Inside a tipping cradle, a cross wall carries the slewing ring and the gear reducer that roll a long load. From the roll axis, the cradle leaves ±285 mm of width, 270 mm below and 255 mm above. Four corner blocks offer M10 threads at x = ±233 and ±265 mm, at heights of -242 and +238 mm. The ring, 484 mm across, needs twelve M12 screws on 460 mm. On the other face the reducer's axis lies at x = -122.5 mm; it has a 110 mm spigot and four M10 screws on 145 mm, and its pinion passes through to the ring's inner teeth. Roll torque peaks at 2 kN m, and a tipped load pushes along the axis with about 5 kN. Mass counts, as the cradle hangs from a mast. Ten a year.

Ring and reducer must keep their centre distance, so both sit on one plate. I choose 6061-T6, 20 mm thick, for its low mass, and laser-cut it with stock in the seats.

A disc of 500 mm backs the whole 484 mm ring and leaves 13 mm outside the M12 holes. Four ears run out to the corner blocks, each with two 11 mm holes. The middle is open at 350 mm, which saves over 4 kg.

The reducer sits inside that opening, so a tongue 140 mm square reaches in from the rim. It holds the 110 mm seat with 15 mm of metal on each side. Seat and bolt holes are machined in one set-up, with four 6.6 mm holes to clamp the plate on the mill. The M12 holes are 13.5 mm, so the ring can shift 0.75 mm to set the gear mesh.

The ring needs a flat seat: a face left as rolled can be 1 mm out of flat over 500 mm, and a ring of this size binds on more than 0.1 mm. So 2 mm are milled off the whole disc and tongue on the ring's side, flat within 0.07 mm, which leaves them 18 mm thick. This comes first in the set-up, with the plate shimmed, so that the clamps don't bend it, and held through the ears' 11 mm holes, which are drilled beforehand, as screw heads in the 6.6 mm holes would stand on the ring's seat. Those holes serve once the seat is milled.

The ring thus sits 2 mm nearer the reducer, and 40 mm of the pinion's 42 mm width still mesh. When the plate is fitted, any gap between an ear and its corner block is shimmed before the screws are tightened, or they would bend the seat again.

The model, in OpenSCAD:

```openscad
// Bulkhead.

$fn = 96;
eps = 0.01;

CLEAR_6 = 6.6;
CLEAR_10 = 11;
CLEAR_12 = 13.5;
SEAT_LEAD_IN = 0.5;
PLATE = 20;
FACING = 2;  // milled off a plate where a slewing ring seats

function polar(radius, angle) = [radius * cos(angle), radius * sin(angle)];
function ring(diameter, count, start = 0) =
    [for (k = [0 : count - 1]) polar(diameter / 2, start + 360 * k / count)];

SPIGOT = 110;
SERVO_SCREWS = ring(145, 4, 45);
CUBE = 130;
RING_MODULE = 5;
ROLL_TEETH = 67;
ROLL_PINION_TEETH = 18;
ROLL_OUTER_SCREWS = ring(460, 12, 15);
ROLL_PINION_X = -RING_MODULE * (ROLL_TEETH - ROLL_PINION_TEETH) / 2;
CRADLE_W = 610;
CRADLE_LOW = -270;
CRADLE_HIGH = 255;
CRADLE_IN = CRADLE_W / 2 - PLATE;
CORNER = [70, 70, 40];
CORNER_ALONG = [[20, 8], [52, 8]];
CORNER_Z = CRADLE_LOW + CORNER[2] / 2;
BULKHEAD_BORE = 350;
BULKHEAD_RIM = 500;
BULKHEAD_EAR = 75;

levels = [CORNER_Z, CRADLE_HIGH - CORNER[2] / 2 - 5];

module holes(points, diameter) {
    for (p = points)
        translate(p) circle(d = diameter);
}

module plate_outline(length, width, radius = 5) {
    offset(r = radius)
        square([length - 2 * radius, width - 2 * radius], center = true);
}

module ear(side, z) {
    way = sign(z);
    edge = z + way * CORNER[2] / 2;
    polygon([
        [side * CRADLE_IN, edge],
        [side * (CRADLE_IN - BULKHEAD_EAR), edge],
        [0, way * BULKHEAD_EAR],
        [side * BULKHEAD_EAR, 0],
        [side * CRADLE_IN, edge - way * CORNER[2]]
    ]);
}

module blank() {
    difference() {
        union() {
            circle(d = BULKHEAD_RIM, $fn = 360);
            for (side = [-1, 1], z = levels)
                ear(side, z);
        }
        circle(d = BULKHEAD_BORE, $fn = 360);
    }
    // the tongue that carries the roll reducer
    translate([ROLL_PINION_X, 0])
        plate_outline(CUBE + 10, CUBE + 10, 15);
}

// Machined bore for the reducer's spigot, and its screws
module reducer_seat() {
    circle(d = SPIGOT, $fn = 180);
    holes(SERVO_SCREWS, CLEAR_10);
}

// Lead-in of the spigot's bore, on the top face
module lead_in() {
    translate([0, 0, PLATE - 2 * SEAT_LEAD_IN])
        cylinder(h = 2 * SEAT_LEAD_IN + eps,
                 r1 = SPIGOT / 2 - SEAT_LEAD_IN,
                 r2 = SPIGOT / 2 + SEAT_LEAD_IN + eps,
                 $fn = 180);
}

difference() {
    linear_extrude(PLATE)
        difference() {
            blank();
            translate([ROLL_PINION_X, 0]) reducer_seat();
            holes(ROLL_OUTER_SCREWS, CLEAR_12);
            holes(ring(BULKHEAD_RIM - 90, 4, 45), CLEAR_6);  // hold it down on the mill, once the ring's seat is milled
            holes([for (side = [-1, 1], z = levels, a = CORNER_ALONG)
                      [side * (CRADLE_IN - a[0]), z + a[1]]], CLEAR_10);
        }
    // the roll ring's seat, flat within 0.07; the cutter runs just past the rim
    translate([0, 0, -eps])
        cylinder(h = FACING + eps, d = BULKHEAD_RIM + 2, $fn = 360);
    translate([ROLL_PINION_X, 0, 0]) lead_in();
}
```
